A tilting camera head of up to 3.5 kg rests on this bridge between two arms, outdoors, with shocks of 3 g and 8 N m of tilting torque. With the tilt axis as datum, the arms' inner faces are at x ±93 mm; each has holes 100 mm above the axis for M4 screws at y ±45 and for 4 mm dowels at y ±32. The head's flat floor lies 105 mm above the axis and is drawn down by four M4 screws at (±82, ±34), the two arms must stay aligned so that their bearings run true, and 100 bridges are made each year.

Alignment decides the process: the plate is milled from 6061, because its two ends must be parallel and carry reamed dowel holes. A bent sheet would not hold the arms true.

It is 186 × 120 × 10 mm. Ten millimetres puts the end holes in mid-thickness, 100 mm above the axis, with 3 mm of metal either side of an M4 thread. In each end two M4 threads 12 mm deep clamp the arm, and two pressed dowels take the torque.

Four triangular pockets, 7 mm deep from below, save weight and leave a 3 mm skin with a frame and crossing ribs. At midspan about 27 mm of width keeps full depth. A 3 g load of 103 N in the middle bends that at 103 × 186 / 4 / 450 = 11 MPa, not counting the skin. The head's four threads go right through, beside the pockets.

The part in FreeCAD (millimetres):

```python
"""Yoke plate."""

import FreeCAD as App
import Part
from FreeCAD import Vector

PITCH = {2.5: 0.45, 3: 0.5, 4: 0.7, 5: 0.8, 6: 1}
CORE = {2.5: 2.05, 3: 2.5, 4: 3.3, 5: 4.2, 6: 5}
DOWEL_HOLE = {4: 3.98, 5: 4.98}  # reamed, in the piece that an ISO 2338 m6 dowel is pressed into
BOTH = (-1, 1)


def corners(x, y):
    return [(i * x, j * y) for j in BOTH for i in BOTH]


def holes(points, into, d, depth):
    """Plain holes from points on a face, in the direction into."""
    return [Part.makeCylinder(d / 2, depth, p, into) for p in points]


def tapped(points, into, m, depth, through=False):
    """Tapped holes; a blind one is drilled three pitches deeper."""
    tools = holes(points, into, m, depth)
    if not through:
        tools += holes(points, into, CORE[m], depth + 3 * PITCH[m])
    return tools


def reamed(points, into, d, depth):
    """Blind holes for pins; the drill goes a little deeper than the reamer."""
    drill = round(d - 0.2, 1)
    tools = holes(points, into, d, depth)
    tools += holes(points, into, drill, depth + 0.5)
    for p in points:
        tools.append(Part.makeCone(drill / 2, 0.1, 0.3 * drill, p + into * (depth + 0.5), into))
    return tools


def prism(points, z, height, radius):
    """An upright prism through corners (x, y), with its upright edges rounded."""
    wire = Part.makePolygon([Vector(x, y, z) for x, y in [*points, points[0]]])
    solid = Part.Face(wire).extrude(Vector(0, 0, height))
    upright = [e for e in solid.Edges if e.BoundBox.ZLength > height / 2]
    return solid.makeFillet(radius, upright)


ARM_IN = 93
HEAD_Z = 105
YOKE_T = 10
YOKE_SCREWS = [(s * 45, HEAD_Z - YOKE_T / 2) for s in BOTH]
YOKE_DOWELS, DOWEL_SEAT = [(s * 32, HEAD_Z - YOKE_T / 2) for s in BOTH], 6
YOKE_HALF = 60
SLED_SCREWS = corners(82, 34)

low = HEAD_Z - YOKE_T
yoke = Part.makeBox(2 * ARM_IN, 2 * YOKE_HALF, YOKE_T, Vector(-ARM_IN, -YOKE_HALF, low))
for pocket in ([(-60, -53), (60, -53), (0, -5)], [(-60, 53), (60, 53), (0, 5)], [(-72, -55), (-72, 55), (-6, 0)], [(72, -55), (72, 55), (6, 0)]):
    yoke = yoke.cut(prism(pocket, low, YOKE_T - 3, 5))

tools = tapped([Vector(x, y, HEAD_Z) for x, y in SLED_SCREWS], Vector(0, 0, -1), 4, YOKE_T, through=True)
for s in BOTH:
    into = Vector(-s, 0, 0)
    tools += tapped([Vector(s * ARM_IN, y, z) for y, z in YOKE_SCREWS], into, 4, 12)
    tools += reamed([Vector(s * ARM_IN, y, z) for y, z in YOKE_DOWELS], into, DOWEL_HOLE[4], DOWEL_SEAT + 0.5)
for tool in tools:
    yoke = yoke.cut(tool)

result = yoke.removeSplitter()
Part.show(result)
```
